- Front door of a fused switch case that hangs on a bus duct; opened to change fuses.
- Datum: the case's load end (x), back plane (y) and centre line (z). The case is 1,070 mm long and 500 mm high, and its front edges are at y = 260.
- Pivots: at x = -14, y = 248, on ears of the roof and floor. Shoulder screws, 8 mm shoulder, with 1.6 mm washers between ear and cover.
- Must open at least 95 degrees for the fuses, and further where there is room.
- Closing screws: x = 830, y = 248, top and bottom, 7 mm shoulders into the switch frame.
- A steel catch sits inside, 744 mm from the load end. With the switch on it must hold the cover against 100 N at the free edge.
- M6 earth stud at x = 45, z = -150.
- Indoors, IP20.
- 400 a year.

A door over a metre long would swallow the tooling money if it were drawn, so it is 1.5 mm DC01, laser-cut and folded, and powder coated once the catch is on.

Lips 22 mm deep run along the top, the bottom and the free end, 1.6 mm clear of the case, which is the thickness of the pivot washers. The depth comes from the screws: they sit 12 mm behind the front edges, and their holes keep about 4 mm of metal to the lip's edge.

The hinge side has no lip. One of the same depth would swing on a 15 mm radius, and the end wall is only 14 mm from the pivot. Instead the top and bottom lips run on as round-ended ears past the load end, and the door can fold back beyond 180 degrees.

Pivot holes are 8.3 mm on 8 mm shoulders. The closing screws get 8.6 mm on 7 mm, so that they still line up when the door hangs a little off. A 6 mm hole takes the earth stud.

The part in FreeCAD (millimetres):

```python
"""Cover. It hinges on two ears. On the bench it folds right back along the end wall; on the duct it opens 194 degrees and lies against the housing."""

import FreeCAD as App
import Part
from FreeCAD import Vector

LENGTH, DEPTH, HALF = 1070, 260, 250
T, BEND = 1.5, 3  # sheet, bent at a radius of T; the outside radius
WASHER_T = 1.6
PIVOT, COVER_GAP, COVER_LIP = (-14, 248), WASHER_T, 22
COVER_STUD = (45, -150)
AXIS_X = 744
AXIS_Y = 146
COVER_SCREW = (86, PIVOT[1] - AXIS_Y)


def run(points, left, r):
    """The edges along the points, with each square left turn rounded to r."""
    edges, start = [], points[0]
    for p, m, n in zip(points[1:], left, left[1:]):
        centre = p + (m + n) * r
        a, b = centre - m * r, centre - n * r
        middle = centre - (m + n).normalize() * r
        edges += [Part.LineSegment(start, a).toShape(), Part.Arc(a, middle, b).toShape()]
        start = b
    return edges + [Part.LineSegment(start, points[-1]).toShape()]


def folded(near, along):
    """Bent sheet, extruded by the vector along. The points follow the outside face; the metal lies to their left."""
    normal = Vector(along).normalize()
    left = [normal.cross(b - a).normalize() for a, b in zip(near, near[1:])]
    far = [p + (m + n) * (T / (1 + m.dot(n))) for p, m, n in zip(near, left[:1] + left, left + left[-1:])]
    edges = run(near, left, BEND) + [Part.makeLine(near[-1], far[-1])]
    edges += run(far, left, BEND - T)[::-1] + [Part.makeLine(far[0], near[0])]
    return Part.Face(Part.Wire(edges)).extrude(along)


def ear(z):
    """A hinge ear with a round end, its underside at z."""
    x, y0, y1 = PIVOT[0], edge, face - BEND
    r = (y1 - y0) / 2
    a, b, c, d = Vector(x, y1, z), Vector(-T, y1, z), Vector(-T, y0, z), Vector(x, y0, z)
    end = Part.Arc(d, Vector(x - r, y0 + r, z), a).toShape()
    outline = Part.Wire([Part.makeLine(a, b), Part.makeLine(b, c), Part.makeLine(c, d), end])
    return Part.Face(outline).extrude(Vector(0, 0, T))


def hole(d, point, direction, reach=600):
    """A cutter as far as reach to both sides of the point."""
    return Part.makeCylinder(d / 2, 2 * reach, point - direction * reach, direction)


face, right, top = DEPTH + T, LENGTH + COVER_GAP + T, HALF + COVER_GAP + T
edge = face - COVER_LIP

channel = folded(
    [Vector(-T, edge, -top), Vector(-T, face, -top), Vector(-T, face, top), Vector(-T, edge, top)],
    Vector(right - BEND + T, 0, 0),
)
end_lip = folded(
    [Vector(right, edge, 4 - HALF), Vector(right, face, 4 - HALF), Vector(right - 10, face, 4 - HALF)],
    Vector(0, 0, 2 * (HALF - 4)),
)
piece = channel.multiFuse([end_lip, ear(top - T), ear(-top)]).removeSplitter()

piece = piece.cut(hole(6, Vector(COVER_STUD[0], 0, COVER_STUD[1]), Vector(0, 1, 0)))
piece = piece.cut(hole(8.3, Vector(PIVOT[0], PIVOT[1], 0), Vector(0, 0, 1)))
piece = piece.cut(hole(8.6, Vector(AXIS_X + COVER_SCREW[0], PIVOT[1], 0), Vector(0, 0, 1)))

result = piece
Part.show(result)
```
